Front half-shell of a round 2.1 kg robot; it yields when it meets furniture at up to 0.29 m/s. Datum: upright axis A; angles from the nose, heights from the floor.

- Guides: two fixed 6 mm sleeves, 119 ahead of A and 53 to each side, with 2.7 mm of height from 63.85.
- Travel 4 mm back, 2 mm to each side; must recentre. Two levers push forward at ±28.5°, height 40, 1 N each.
- Fixed rear shell, round an axis 3 behind A: its wall starts 8 behind A. A lip reaches forward to about 3 behind A, 148.3 in radius, heights 38 to 72.8; the bumper's ends pass over it as they travel. The shell's roof runs on to the nose: 139 in radius round A itself, up to 74, with a panel on it up to 76, 137 in radius round the shell's axis, both notched for the receiver. Pushed, the bumper's top flange passes over the roof and must clear the panel.
- Three infrared panes, rims 1.5 thick, at 0 and ±55.5°, heights 45.5 to 63.
- Glued rubber band 1.5 thick, inner radius 152.7, heights 31.5 to 42.5, to ±83°.
- Sensor board unit: 2.2 mm screws at radius 145.8, ±12° and ±72°, seat at 57.2.
- Bottom strip at 26.5: screws at radius 149.7, ±15°, ±50°, ±76°.
- Receiver with 13 mm spigot on top, 140.5 ahead.
- 100,000 a year.

Recentring with only two light levers is the hard part, so the guide slots do it. Two tongues, 2.4 mm thick, reach in over the sleeves. Each slot starts as a V with flanks at 45° and widens to let the bumper sway 2 mm. A push from the side slides along the flank and becomes rearward travel, and the levers bring the sleeve back into the V. The slots' ends are the stops.

The shell is moulded in ABS, 2.6 mm thick, 154 mm in radius at its lower edge with 1° of draft. It ends 3 mm behind A, so 1 mm remains to the rear shell's wall at full travel; the ends slide over the shell's lip.

The panes lie in rebates 1.5 mm deep, flush with the face. The band's groove is about 1.1 mm deep and leaves 1.5 mm of wall; the rubber stands proud and touches first. Three outer slides in the mould form these recesses. The windows' ends are splayed so that the slides can leave them. Inside, the spaces above the tongues, about 12 mm deep under the top flange, and above the six strip bosses, about 4 mm deep, are undercuts too: the mould also needs slides or lifters there that draw inward.

Ten bosses take the screws of strip and sensor board. A raised boss at the nose carries the receiver.

The part in build123d (millimetres):

```python
"""Bumper. The origin lies on A at the floor, and the nose points to -x. Only GUIDE is measured from the robot's axis, 3 behind A (BUMPER_X)."""

import math
from build123d import *

ADD, CUT, KEEP = Mode.ADD, Mode.SUBTRACT, Mode.INTERSECT
LEFT, RIGHT = SIDES = (-1, 1)
WALL = 2.4
DRAFT = 1
RIB_DRAFT = 0.6
SHUT_DRAFT = 3.2  # at edges where the two halves of a mould shut on each other
SMALL_PILOT = 1.7
SMALL_BOSS = 4.4
BUMPER_X, BUMPER_R, BUMPER_WALL = -3, 154, 2.6
BUMPER_Z, BUMPER_TOP, BUMPER_KNEE = 26.5, 76.8, 63.5
BUMPER_END, BUMPER_STROKE, BUMPER_SWAY = 3, 4, 2
CREASE_R, FLANGE_R = 145.7, 139.6
NOSE_X, NOSE_R, NOSE_BLEND = -140.5, 12.2, 14
CAP_SPIGOT = 13
PANE_STEP, PANE_T, PANE_Z, PANE_TOP = 55.5, 1.5, 45.5, 63
PANE_APEX, PANE_FLARE = -36, 35  # a pane's ends lie on this wedge, so that the slides leave their rebates
PANE_ANGLES = (-PANE_STEP, 0, PANE_STEP)
BAND_ANGLE = 82.8
BAND_R = 152.7
BAND_Z = 31.5
BAND_TOP = 42.5
STRIP_SCREW_R, STRIP_SCREW_ANGLES, STRIP_BOSS_TOP = 149.7, (15, 50, 76), 35.5
GUIDE, TONGUE_Z, TONGUE_W = (-122, 53), 64, 16.4
SLEEVE_D = 6
RUN = 0.15
EYE_BOARD_Z = 52.4
EYE_SCREW_R, EYE_SCREW_ANGLES = 145.8, (12, 72)
MASK_H = 3.2
BOARD_T = 1.6


def both(*places):
    """Each place on the left side, then each on the right."""
    return [(x, side * y) for side in SIDES for x, y in places]


def polar(r, angle, centre=(0, 0)):
    return centre[0] + r * math.cos(math.radians(angle)), centre[1] + r * math.sin(math.radians(angle))


def round_nose(r, angles):
    """Places at these angles to both sides of the nose."""
    return both(*[polar(r, 180 - angle) for angle in angles])


def lean(height, draft=DRAFT):
    return abs(height) * math.tan(math.radians(draft))


def outline(points, r=0):
    """A polygon; a third number in a point is that corner's radius."""
    with BuildSketch() as sketch:
        Polygon(*[p[:2] for p in points], align=None)
        for p in points:
            if radius := p[2] if len(p) > 2 else r:
                fillet(sketch.vertices().sort_by_distance((*p[:2], 0))[0], radius)
    return sketch.sketch


def rect(x0, x1, y0, y1, r=0):
    return outline([(x0, y0), (x1, y0), (x1, y1), (x0, y1)], r)


def link(a, ra, b, rb):
    """Two circles and the tangents between them."""
    way = math.degrees(math.atan2(b[1] - a[1], b[0] - a[0]))
    spread = math.degrees(math.acos((ra - rb) / math.dist(a, b)))
    with BuildSketch() as sketch:
        with BuildLine():
            tail = ThreePointArc(polar(ra, way + spread, a), polar(ra, way + 180, a), polar(ra, way - spread, a))
            head = ThreePointArc(polar(rb, way - spread, b), polar(rb, way, b), polar(rb, way + spread, b))
            Line(tail @ 1, head @ 0)
            Line(head @ 1, tail @ 0)
        make_face()
    return sketch.sketch


def grown(shape, by):
    with BuildSketch() as sketch:
        add(shape)
        if by:
            offset(amount=by, kind=Kind.INTERSECTION)
    return sketch.sketch


def prism(sketch, root, tip, draft=DRAFT, mode=ADD):
    """The sketch at height root, narrowing by the draft up or down to tip."""
    blocks = extrude(sketch, abs(tip - root), taper=draft, mode=Mode.PRIVATE).solids()
    add([Pos(0, 0, root) * (block if block.center().Z * (tip - root) > 0 else block.mirror(Plane.XY)) for block in blocks], mode=mode)


def tower(sketch, root, tip, draft=RIB_DRAFT, mode=ADD):
    """The same, with the sketch's size at the tip."""
    prism(grown(sketch, lean(tip - root, draft)), root, tip, draft, mode)


def plate(sketch, z0, z1, mode=ADD):
    extrude(Pos(0, 0, z0) * sketch, z1 - z0, dir=(0, 0, 1), mode=mode)


def lathe(points, mode=ADD):
    """A section of (radius, height) points, turned about z."""
    revolve(Plane.XZ * outline(points), Axis.Z, mode=mode)


def pegs(places, root, tip, d, draft=RIB_DRAFT, mode=ADD):
    """Drafted bosses, d across at the tip; cut, they are cored holes."""
    radii = (d / 2 + lean(tip - root, draft), d / 2)
    with Locations(*[(x, y, (root + tip) / 2) for x, y in places]):
        Cone(*(radii if tip > root else radii[::-1]), abs(tip - root), mode=mode)


def discs(places, z0, z1, d, mode=ADD):
    with Locations(*[(x, y, (z0 + z1) / 2) for x, y in places]):
        Cylinder(d / 2, abs(z1 - z0), mode=mode)


def holes(places, z0, z1, d):
    discs(places, z0, z1, d, CUT)


def pilots(places, floor, mouth, d):
    """Cored holes for tapping screws, d across at the mouth."""
    pegs(places, mouth, floor, d - 2 * lean(mouth - floor, 0.8), 0.8, CUT)


def nosed(r, nose_r, mode, centre=0, nose_x=NOSE_X):
    """A circle with the receiver's boss added or taken out, and blended in."""
    with BuildSketch() as sketch:
        with Locations((centre, 0)):
            Circle(r)
        with Locations((nose_x, 0)):
            Circle(nose_r, mode=mode)
        fillet([v for v in sketch.vertices() if abs(v.Y) > 1], NOSE_BLEND)
    return sketch.sketch


STRIP_SCREWS = round_nose(STRIP_SCREW_R, STRIP_SCREW_ANGLES)
EYE_SCREWS = round_nose(EYE_SCREW_R, EYE_SCREW_ANGLES)


def leaning_end(x, z, way):
    """The plane in which a wall ends; it leans by the draft, toward +x as it rises if way is 1."""
    return Plane((x, 0, z), z_dir=(1, 0, -way * lean(1, RIB_DRAFT)))


def bumper_r(z, depth=0):
    return BUMPER_R - lean(z - BUMPER_Z) - depth


def bumper_skin(depth):
    """All that lies this far inside the bumper's outer face, taken all round."""
    with BuildPart() as skin:
        with BuildSketch(Plane.XZ):
            with BuildLine():
                crease = (CREASE_R - depth / 2, BUMPER_TOP - 1 - 0.9 * depth)
                wall = Polyline(crease, (0, crease[1]), (0, BUMPER_Z), (bumper_r(BUMPER_Z, depth), BUMPER_Z), (bumper_r(BUMPER_KNEE, depth), BUMPER_KNEE))
                TangentArc(wall @ 1, crease, tangent=wall % 1)
            make_face()
        revolve(axis=Axis.Z)
        prism(nosed(CREASE_R - depth, NOSE_R - depth, ADD), BUMPER_KNEE + 1, BUMPER_TOP - min(depth, WALL))
    return skin.part


def window_field(depth, margin):
    """A pane's piece of the wall, centred on the nose."""
    z0, z1, apex = PANE_Z - margin, PANE_TOP + margin, (PANE_APEX + margin / math.sin(math.radians(PANE_FLARE)), 0)
    with BuildPart() as field:
        lathe([(bumper_r(z, d), z) for z, d in ((z0, depth[0]), (z1, depth[0]), (z1, depth[1]), (z0, depth[1]))])
        plate(outline([apex, *[polar(200, 180 + way * PANE_FLARE, apex) for way in (-1, 1)]]), z0 - 1, z1 + 1, KEEP)
    return field.part


def window_opening():
    return window_field((0.5, BUMPER_WALL + 0.5), -2.5)


def guide_slot():
    """About its sleeve at rest. The flanks lie at 45 degrees: they let the bumper sway, turn a push from the side into stroke, and centre it again."""
    rest, full = -0.13, 0.13 - BUMPER_STROKE
    with BuildSketch() as slot:
        add(outline([(rest, 0), (rest - BUMPER_SWAY, BUMPER_SWAY), (full, BUMPER_SWAY), (full, -BUMPER_SWAY), (rest - BUMPER_SWAY, -BUMPER_SWAY)]))
        offset(amount=SLEEVE_D / 2 + RUN)
    return slot.sketch


def bumper_bevels():
    """The wall's two ends are bevelled inside, more toward the rim."""
    r, flare = bumper_r(BUMPER_KNEE, BUMPER_WALL - 0.2), 15
    half = [(BUMPER_END + x, r + math.copysign(lean(x, flare), x)) for x in (-9, 30)]
    with BuildPart() as bevels:
        tower(outline(half + [(x, -y) for x, y in half[::-1]]), BUMPER_Z - 1, BUMPER_KNEE, SHUT_DRAFT)
    return bevels.part


guide = GUIDE[0] - BUMPER_X
with BuildPart() as bumper:
    add(bumper_skin(0))
    add(bumper_skin(BUMPER_WALL), mode=CUT)
    plate(nosed(FLANGE_R, NOSE_R, CUT), BUMPER_TOP - 4, BUMPER_TOP, CUT)
    split(bisect_by=leaning_end(BUMPER_END, BUMPER_Z, -1), keep=Keep.BOTTOM)
    add(bumper_bevels(), mode=CUT)
    holes([(NOSE_X, 0)], BUMPER_TOP - WALL, BUMPER_TOP, CAP_SPIGOT + 0.1)
    for angle in PANE_ANGLES:  # rebates for the panes, and the openings behind them
        add([Rot(0, 0, angle) * window_field((-1, PANE_T), 0.1), Rot(0, 0, angle) * window_opening()], mode=CUT)
    with BuildSketch(Plane.XY.offset(BAND_Z - 0.1)):  # the band's groove
        add(rect(-170, polar(-BAND_R, BAND_ANGLE)[0] + 0.2, -170, 170))
        Circle(BAND_R, mode=CUT)
    extrude(amount=BAND_TOP - BAND_Z + 0.2, mode=CUT)
    # Slotted tongues; the slots' ends are the bumper's stops
    with BuildSketch(Plane.XY.offset(TONGUE_Z)):
        for _, y in both(GUIDE):
            add(link((-160, y), TONGUE_W / 2, (guide - 2, y), TONGUE_W / 2))
            add(Pos(guide, y) * guide_slot(), mode=CUT)
        Circle(bumper_r(TONGUE_Z, BUMPER_WALL - 1), mode=KEEP)
    extrude(amount=WALL)
    pegs(STRIP_SCREWS, STRIP_BOSS_TOP, BUMPER_Z, SMALL_BOSS + 0.2)
    pilots(STRIP_SCREWS, STRIP_BOSS_TOP - 1.3, BUMPER_Z, SMALL_PILOT)
    pegs(EYE_SCREWS, 73.8, EYE_BOARD_Z + BOARD_T + MASK_H, SMALL_BOSS)
    pilots(EYE_SCREWS, EYE_BOARD_Z + 12, EYE_BOARD_Z + BOARD_T + MASK_H, SMALL_PILOT)

result = bumper.part
```
